A 3.5 t welded wall stands on four levelling screws, two near each end. Design the member that passes the wall's weight into one pair of screws. The screws are M30 × 1.5 and stand 370 mm apart, ±185 mm from the wall's middle. They come from below, and their tips end at z 130 above the floor.

The wall's side plates, 15.9 mm thick, have their inner faces at ±185 mm and lower edges at z 130. A notch 40 mm wide and 20 mm high clears each screw's tip. A locknut on each screw presses up from z 100. Cover skirts outside come in to ±245 mm. With the rest of the machine parked at this end, one pair of screws carries about 28 kN. 50 a year.

Each screw takes 14 kN almost straight below a side plate, so this is a thread carrier more than a beam. I saw it from S235 flat, 100 × 30 mm, and weld it across under both side plates.

The 30 mm thickness fills the height between locknut and wall, and gives the M30 × 1.5 thread one full diameter of engagement. The screw's axis lies 8 mm from the side plate's middle. Across the hole, where 70 × 30 mm remains, that offset gives about 11 MPa.

The 100 mm width carries the load past the 40 mm notch, with 30 mm of plate bearing on each side. The length is 434 mm. It runs 16 mm past the side plates, enough for a weld outside, and stops 28 mm short of the skirts.

The part in CadQuery (millimetres):

```python
"""Right foot bar. Here z = 0 is its top face, 130 above the floor."""

import cadquery as cq

FOOT_X = 185
JACK_M = 30
FOOT_BAR_WIDTH, FOOT_BAR_THICK, FOOT_BAR_OVER = 100, 30, 32

result = (
    cq.Workplane("XY")
    .box(2 * (FOOT_X + FOOT_BAR_OVER), FOOT_BAR_WIDTH, FOOT_BAR_THICK)
    .translate((0, 0, -FOOT_BAR_THICK / 2))
    .cut(
        cq.Workplane("XY")
        .pushPoints([(-FOOT_X, 0), (FOOT_X, 0)])
        .circle(JACK_M / 2)
        .extrude(-FOOT_BAR_THICK)  # tapped M30 x 1.5
    )
)
```
